Each rail camera on a track trolley hangs from a bar that moves 338 mm outward to suit the gauge. The bar runs along the back of an 80 x 80 mm slotted beam, 370 mm long each side of the track centre. Its two 8 mm slots are 20 and 60 mm above the frame; the left bar uses one, the right bar the other, and they pass each other.

At the narrowest gauge a 40 mm wide post hangs 350 mm out from the centre, its front face 80 mm behind the beam. For that gauge the beam has a 6 mm locating hole 150 mm past the centre, on the opposite side; four more follow toward the post's side. Post and camera weigh about 5 kg, centred about 200 mm below the bar, and see 4 g. The bar must stay captive and square when loosened. Four a year, used in rain.

The bar fills the 80 mm between beam and post, so 80 x 40 mm slotted profile is the natural stock, and the post bolts to its slots. But the bars run 40 mm apart and would rub. Both broad faces are milled down by 0.9 mm, which leaves 1.8 mm between the bars and 0.9 mm over the frame. It also leaves 0.8 mm over the profile's corner holes, so I take no more. Anodising follows the milling.

Two M8 screws pass right through into guide nuts in the beam. They are 185 mm apart, so the bar stays square when they are eased. The nearer one is 360 mm from the post: 200 N x 0.36 m is 72 N m, which puts about 390 N on the far screw and 590 N on the nearer one. The load also hangs 0.2 m below the bar, so 4 g along the track twists it by 40 N m. The bar's flat face reaches 16 mm above and below the screws: 40 N m / 0.016 m is 2.5 kN, or 1.25 kN more on each. The nearer one then carries about 1.8 kN, which an M8 screw bears easily.

At 585 mm the bar reaches 20 mm past the last screw. The locating hole is 6 mm in the half next to the beam and 6.6 mm behind, so the pin is guided where it matters.

CAD program (CadQuery, mm):

```python
"""Rail slider: z runs inward from its outer end, which lies 370 out from the track's centre at the narrowest gauge. The face at x = -40 lies on the beam, and y is vertical."""

import cadquery as cq

CLEAR = {3: 3.4, 4: 4.5, 5: 5.5, 6: 6.6, 8: 9, 10: 11, 12: 13.5}


def corners(x, y):
    return [(-x, -y), (x, -y), (x, y), (-x, y)]


GRID, CORE_D, PROFILE_R = 40, 6.8, 4
SLOT = [(4, 0), (4, 4.5), (10, 4.5), (10, 8.3), (5.5, 12.8)]  # half a slot: across, depth
HOLLOW = [(8, 2), (8, 9.1), (13.5, 14.6)]  # half the hollow between two slots: across, depth
CORNER_HOLE_D, CORNER_HOLE_IN = 6.6, 5
BASE_HALF = 370
SLIDER_CLAMPS = (10, 195)
SLIDER_PIN_Y = 150
SLIDER_RELIEF = 0.9  # milled off both broad faces of each slider, which so runs clear of the frame and of its fellow
LOCATING_D = 6
W, H = 2 * GRID, GRID
LENGTH = BASE_HALF + SLIDER_CLAMPS[1] + GRID / 2


def slotted_bar(w, h, length):
    bar = (
        cq.Workplane("XY")
        .box(w, h, length, centered=(True, True, False))
        .edges("|Z")
        .fillet(PROFILE_R)
    )

    slot = (
        cq.Workplane("XY")
        .polyline([(-t, depth) for t, depth in SLOT] + [(t, depth) for t, depth in SLOT[::-1]])
        .close()
        .extrude(length)
    )
    for x, y, turn in (
        (-GRID / 2, -h / 2, 0),
        (GRID / 2, -h / 2, 0),
        (w / 2, 0, 90),
        (GRID / 2, h / 2, 180),
        (-GRID / 2, h / 2, 180),
        (-w / 2, 0, 270),
    ):
        bar = bar.cut(slot.rotate((0, 0, 0), (0, 0, 1), turn).translate((x, y, 0)))

    half = [(t, depth - h / 2) for t, depth in HOLLOW] + [(t, h / 2 - depth) for t, depth in HOLLOW[::-1]]
    hollow = cq.Workplane("XY").polyline(half + [(-x, -y) for x, y in half]).close().extrude(length)
    cores = (
        cq.Workplane("XY")
        .pushPoints([(-GRID / 2, 0), (GRID / 2, 0)])
        .circle(CORE_D / 2)
        .extrude(length)
    )
    corner_holes = (
        cq.Workplane("XY")
        .pushPoints(corners(w / 2 - CORNER_HOLE_IN, h / 2 - CORNER_HOLE_IN))
        .circle(CORNER_HOLE_D / 2)
        .extrude(length)
    )
    return bar.cut(hollow).cut(cores).cut(corner_holes)


clamp_holes = (
    cq.Workplane("YZ")
    .pushPoints([(0, BASE_HALF + y) for y in SLIDER_CLAMPS])
    .circle(CLEAR[8] / 2)
    .extrude(GRID, both=True)
)
pin = cq.Workplane("YZ").center(0, BASE_HALF + SLIDER_PIN_Y)
pin_hole = pin.circle(LOCATING_D / 2).extrude(-GRID)
pin_clearance = (
    cq.Workplane("YZ")
    .center(0, BASE_HALF + SLIDER_PIN_Y)
    .circle(CLEAR[LOCATING_D] / 2)
    .extrude(GRID)
)

result = (
    slotted_bar(W, H, LENGTH)
    .cut(clamp_holes)
    .cut(pin_hole)
    .cut(pin_clearance)
    .intersect(cq.Workplane("XY").box(W, H - 2 * SLIDER_RELIEF, LENGTH, centered=(True, True, False)))
)
```
